Wanted: the top cover of a small robot's base, from the axle back to the tail. It comes off whenever the battery is changed. 2,000 a year, flame rating V0.

Datum: middle of the axle; y rearward, z up.
- The nose cover ends at y = -0.15, the floor tray's rim at z = -8.3.
- The tray has four hollow towers ending at z = 32, at (±113, 84) and (±63, 296); screws come up through them.
- The battery and its strap reach z = 53 from y = 97 to 195, within x = ±78.
- Motors of 122 mm diameter stand out sideways from x = ±101; tyres begin at x = ±136.5.
- The neck's foot, 90 mm wide with its back at y = 52, enters the top at z = 97 with 0.6 mm of play.
- A contact block, 114 mm wide at its top (z = 52), closes the middle of the tail.
- The dock's face stands at y = 320.

A cover that lifts off for service should have its screws out of sight and no loose pieces. This is one shell of ABS V0, 2.5 mm thick, open below and in front, moulded upward. Its sides lean 1 degree for the mould.

It is 271 mm wide at the axle and narrows to about 216 at the tail, which ends at y = 311, clear of the dock. The crown falls from z = 93 to 59, which still leaves a few millimetres free over the battery's strap.

Four bosses stand on the tray's towers and take 3.5 mm thread-forming screws in 2.9 mm holes. Frequent battery changes will wear these threads, so each screw is turned backward until it drops into its old thread, and only then driven in.

Arches of 67 mm radius clear the motors by 6 mm. The notch for the contact block is open below, and its sides lean 4 degrees, so core and cavity shut on each other without rubbing. In front, half a collar closes round the neck from behind, so the cover comes off with the neck in place.

The model, in build123d:

```python
"""Rear cover. The robot stands on its dock's plate, and the origin is on the floor under the axle: z is 78 more here than from the middle of the axle."""

import math
from functools import cache
from build123d import *

WALL = 2.5  # of the mouldings
SEAM = 0.3  # between two covers
DRAFT = 1.5
SHUT_OFF = 4  # the lean of an opening's edge, where cavity and core shut on each other
PLATE_T = 2
MAT_T = 1  # rubber under the plate, so that the dock stays put while the robot climbs on
PLATE_Z = MAT_T + PLATE_T  # the plate's top
WHEEL_D = 152
WHEEL_SINK = 1  # the parked wheels sit so deep in two windows of the plate, which hold the robot with 20 N
TREAD_Z = PLATE_Z - WHEEL_SINK
AXLE_Z = TREAD_Z + WHEEL_D / 2
RIM_Z = 70
HOOD_DRAFT = 1
HOOD_ROWS = [  # y, half width at the rim, shoulder height, crown height, shoulder radius
    (0, 135.5, 158, 171, 3.5),
    (20, 135.5, 155.5, 169.5, 4),
    (40, 135.5, 148.5, 165, 6),
    (60, 134.5, 140, 159, 10),
    (85, 130, 133, 153, 14),
    (115, 122, 130, 147, 16),
    (150, 115, 129, 143, 16),
    (195, 111, 129, 140, 15),
    (240, 109, 129, 138, 14),
    (281, 108, 129, 137, 13),
]
TAIL_R, TAIL_EDGE_R, TAIL_DRAFT = 30, 7, 2
TAIL_Y = HOOD_ROWS[-1][0] + TAIL_R
ARCH_R, ARCH_X = 67, 102  # the openings for the motors
COLLAR_ROWS = [(0, 0, 2), (2.2, 2, 3.2), (4.4, 4.2, 6), (7.4, 6.5, 11), (13, 9, 20)]  # drop under its top, slope to the rear, flare
COLLAR_PLAY = 0.6
TOWERS = [(x, 84) for x in (-113, 113)] + [(x, 296) for x in (-63, 63)]  # the rear cover's screws
TOWER_Z, TOWER_HOLES = 110, (25, 25, 21, 21)
BLOCK_HALF, BLOCK_TOP = 57, 130
NECK_HALF = 45
NECK_DEPTH = 12.5
NECK_EDGE_R = 5.5
NECK_Z0 = 175
COLLAR_Z = NECK_Z0 - SEAM
NECK_Y = 10
NECK_FLARE = {-1: (4.5, 250), 1: (29.5, 700)}  # front and back: how much deeper at the foot, and where that ends
UP = (0, 0, 1)
FORE = (0, -1, 0)


def tan(degrees):
    return math.tan(math.radians(degrees))


def polar(r, degrees):
    return r * math.cos(math.radians(degrees)), r * math.sin(math.radians(degrees))


def across(y):
    """The plane at y on which sketches are drawn in x and z. It faces forward."""
    return Plane((0, y, 0), (1, 0, 0), FORE)


def outline(corners, plane=Plane.XY):
    """A closed wire through corners (x, y) or (x, y, radius)."""
    marks = []
    for before, corner, after in zip(corners[-1:] + corners[:-1], corners, corners[1:] + corners[:1]):
        p, r = Vector(*corner[:2]), corner[2] if len(corner) > 2 else 0
        a, b = (Vector(*before[:2]) - p).normalized(), (Vector(*after[:2]) - p).normalized()
        half = math.acos(a.dot(b)) / 2
        marks.append([p + a * r / math.tan(half), p + (a + b).normalized() * (r / math.sin(half) - r), p + b * r / math.tan(half)] if r else [p])
    edges = []
    for mark, following in zip(marks, marks[1:] + marks[:1]):
        edges += [Edge.make_three_point_arc(*mark)] if len(mark) == 3 else []
        edges += [Edge.make_line(mark[-1], following[0])] if (mark[-1] - following[0]).length > 1e-6 else []
    return plane * Wire(edges)


def box(x, y, z):
    """A block between two values of x, y and z."""
    return Solid.make_box(x[1] - x[0], y[1] - y[0], z[1] - z[0], Plane((x[0], y[0], z[0])))


def pin(at, way, d, length, draft=0.0):
    """A round boss or hole that starts at diameter d and widens along way by draft."""
    plane = Plane(at, z_dir=way)
    return Solid.make_cone(d / 2, d / 2 + length * tan(draft), length, plane) if draft else Solid.make_cylinder(d / 2, length, plane)


def hood_row(y):
    """The rear cover's sizes at y, on curves through HOOD_ROWS."""
    rows = HOOD_ROWS
    y = min(max(y, rows[0][0]), rows[-1][0])
    rates = [[(v - u) / (b[0] - a[0]) for u, v in zip(a, b)] for a, b in zip(rows, rows[1:])]
    slopes = [[0] * 5, *([2 * p * q / (p + q) if p * q > 0 else 0 for p, q in zip(a, b)] for a, b in zip(rates, rates[1:])), [0] * 5]
    k = max(i for i in range(len(rows) - 1) if rows[i][0] <= y)
    h = rows[k + 1][0] - rows[k][0]
    t = (y - rows[k][0]) / h
    return [(1 + 2 * t) * (1 - t) ** 2 * a + t * (1 - t) ** 2 * h * p + t * t * (3 - 2 * t) * b + t * t * (t - 1) * h * q for a, b, p, q in zip(rows[k], rows[k + 1], slopes[k], slopes[k + 1])][1:]


def hood_section(y, half, shoulder, crown, r, foot, lean, draft=HOOD_DRAFT):
    """Drafted sides, rounded shoulders and a crowned top; lean tips the section forward."""
    side = lambda z: half - (z - RIM_Z) * tan(draft)
    big = (side(shoulder) ** 2 + (crown - shoulder) ** 2) / (2 * (crown - shoulder))
    x, z = 0, shoulder - r
    for _ in range(8):
        x = side(z) - r / math.cos(math.radians(draft))
        z = crown - big + math.sqrt((big - r) ** 2 - x * x)
    end = 90 - math.degrees(math.asin(x / (big - r)))
    right = [(side(foot), foot), *((x + u, z + v) for u, v in (polar(r, a) for a in (draft, (draft + end) / 2, end)))]
    p = [Vector(u, y - (v - RIM_Z) * tan(lean), v) for u, v in right + [(0, crown)] + [(-u, v) for u, v in right[::-1]]]
    arcs = [Edge.make_three_point_arc(*p[k : k + 3]) for k in (1, 3, 5)]
    return Wire([Edge.make_line(p[0], p[1]), *arcs, Edge.make_line(p[7], p[8]), Edge.make_line(p[8], p[0])])


@cache
def hood(inset):
    """The rear cover from the nose's seam to the tail. Under the skin it runs out at the front and below."""
    corner_y, steps = HOOD_ROWS[-1][0], 26
    start = -4 if inset else SEAM / 2
    stations = [(start + (corner_y - start) * (1.3 * k / steps - 0.3 * (k / steps) ** 2), 0) for k in range(steps + 1)]
    stations += [(corner_y + polar(TAIL_R - inset, a)[1], a) for a in (14, 27, 39, 50, 60, 69, 77, 84)]
    sections = []
    for y, angle in stations:
        half, shoulder, crown, r = hood_row(y)
        edge = TAIL_EDGE_R - inset
        drop = inset + edge - math.sqrt(edge**2 - max(y - TAIL_Y + TAIL_EDGE_R, 0) ** 2 * 0.9)
        half += polar(TAIL_R - inset, angle)[0] - TAIL_R
        sections.append(hood_section(y, half, shoulder - drop + inset * 0.15, crown - drop, r - inset, RIM_Z - inset, TAIL_DRAFT * (max(y, 0) / TAIL_Y) ** 3))
    return Solid.make_loft(sections)


def neck_depth(z, side):
    """From the centre line to the front (-1) or the back (1)."""
    extra, end = NECK_FLARE[side]
    return NECK_DEPTH + extra * (max(end - z, 0) / (end - NECK_Z0)) ** 2.5


@cache
def collar(inset):
    """The blend from the base's top up round the neck's foot. Under the skin it runs out at the top, as the opening that the neck slides in."""
    ahead, behind = (neck_depth(NECK_Z0, s) for s in (-1, 1))
    sections = []
    for drop, slope, flare in COLLAR_ROWS:
        sink = inset * (0.7 if drop > 3 else -1 if not drop else 0)
        plane = Plane((0, NECK_Y - ahead, COLLAR_Z - drop - sink), (1, 0, 0), (0, tan(slope), 1))
        grow, stretch = flare - inset * min((flare - COLLAR_PLAY) / WALL, 1), 1 / math.cos(math.radians(slope))
        half, r = NECK_HALF + grow, NECK_EDGE_R + grow
        right = [(half - (ahead + grow) * tan(DRAFT), -grow, r), (half, ahead * stretch), (half - (behind + grow) * tan(DRAFT), (ahead + behind + grow) * stretch, r)]
        sections.append(outline(right + [(-c[0], *c[1:]) for c in right[::-1]], plane))
    return Solid.make_loft(sections, ruled=bool(inset))


def arch(side, way, grow=0.0):
    """Room for a motor: round over the axle (way 1) or under it (way -1), and open the other way."""
    r = ARCH_R + grow
    y, z = polar(r, 3)
    p = [Vector(side * (ARCH_X - grow), u, AXLE_Z + way * v) for u, v in ((y, z), (0, r), (-y, z), (-y - 120 * tan(3), z - 120), (y + 120 * tan(3), z - 120))]
    return Solid.extrude(Face(Wire([Edge.make_three_point_arc(*p[:3]), *(Edge.make_line(p[k], p[(k + 1) % 5]) for k in (2, 3, 4))])), (side * 120, 0, 0))


def block_notch(grow=0.0):
    """Where the contact block closes the tail."""
    half = BLOCK_HALF + grow
    foot = half + (BLOCK_TOP - RIM_Z + 10) * tan(SHUT_OFF)
    return Solid.extrude(Face(outline([(foot, RIM_Z - 10), (half, BLOCK_TOP + grow, 3), (-half, BLOCK_TOP + grow, 3), (-foot, RIM_Z - 10)], across(TAIL_Y - 10))), (0, 70, 0))


with BuildPart() as cover:
    add([hood(0), collar(0) & box((-80, 80), (SEAM / 2, 100), (100, 200))])
    with BuildPart(mode=Mode.SUBTRACT):
        add([hood(WALL), collar(WALL)])
        add([pin((x, y, TOWER_Z), UP, 7, 45, 0.6) for x, y in TOWERS], mode=Mode.SUBTRACT)  # bosses
    add([pin((x, y, TOWER_Z), UP, 2.9, depth, -0.5) for (x, y), depth in zip(TOWERS, TOWER_HOLES)], mode=Mode.SUBTRACT)
    add([arch(1, 1), arch(-1, 1), block_notch()], mode=Mode.SUBTRACT)

result = cover.part
```
